Welded to a sprayer's 100 mm square hitch beam, this lug holds the lower hitch pin on one side of the tractor link's ball. From the beam's axis the pin, 36.5 mm thick, lies 125 mm ahead at the same height; the next lug stands 70 mm away, centre to centre, and the ball needs 50 mm between them. At worst a lug takes 10 kN in its own plane and 5 kN sideways when the machine sways, outdoors and with frequent hitching, and 480 are needed a year.

The sideways load decides the thickness. At the beam's front face, 75 mm behind the pin, 5 kN gives 375 N m. A plate 150 mm high and 15 mm thick carries that at 67 MPa, and still leaves 55 mm for the ball.

I cut it by laser from S355 plate, bore included, so it needs no machining. The bore is 37.1 mm, which gives the pin 0.6 mm of play. Bearing pressure is 10 kN / (15 × 36.5) = 18 MPa, and 23 mm of plate remain ahead of the hole.

The rear is a mouth that wraps the beam's front, top and bottom, with legs 80 mm long. The welds on top and bottom then resist the pin's lever. The mouth has to slip over the tube, and hollow section may be 1% oversize, which makes 101 mm. A mouth of 100.4 mm would be 0.6 mm too small for that, so I make it 102 mm high. On a tube of true size this leaves 1 mm above and below, which the fillet welds bridge. The lugs are tacked with the pin through their bores, so that they line up. The nose corners are rounded to 30 mm.

The part in CadQuery (millimetres):

```python
"""Outer lug."""

import cadquery as cq

BEAM_TUBE_W, BEAM_TUBE_H = 100, 100
FRONT_Y = 950
PIN_Y = 1075
LUG_T = 15
CAT3_PIN = 36.5
PIN_PLAY = 0.6
BEAM_PLAY = 2  # the beam's hollow section may be 1% oversize

pin = CAT3_PIN

reach = PIN_Y - FRONT_Y
outline = [(-30, -75), (60, -75), (reach + 42, -34), (reach + 42, 34), (60, 75), (-30, 75)]

result = (
    cq.Workplane("XY")
    .polyline(outline)
    .close()
    .extrude(LUG_T / 2, both=True)
    .edges("|Z and >X")
    .fillet(30)
    .cut(cq.Workplane("XY").box(BEAM_TUBE_W, BEAM_TUBE_H + BEAM_PLAY, 2 * LUG_T))
    .faces(">Z")
    .workplane(origin=(reach, 0, 0))
    .hole(pin + PIN_PLAY)
)
```
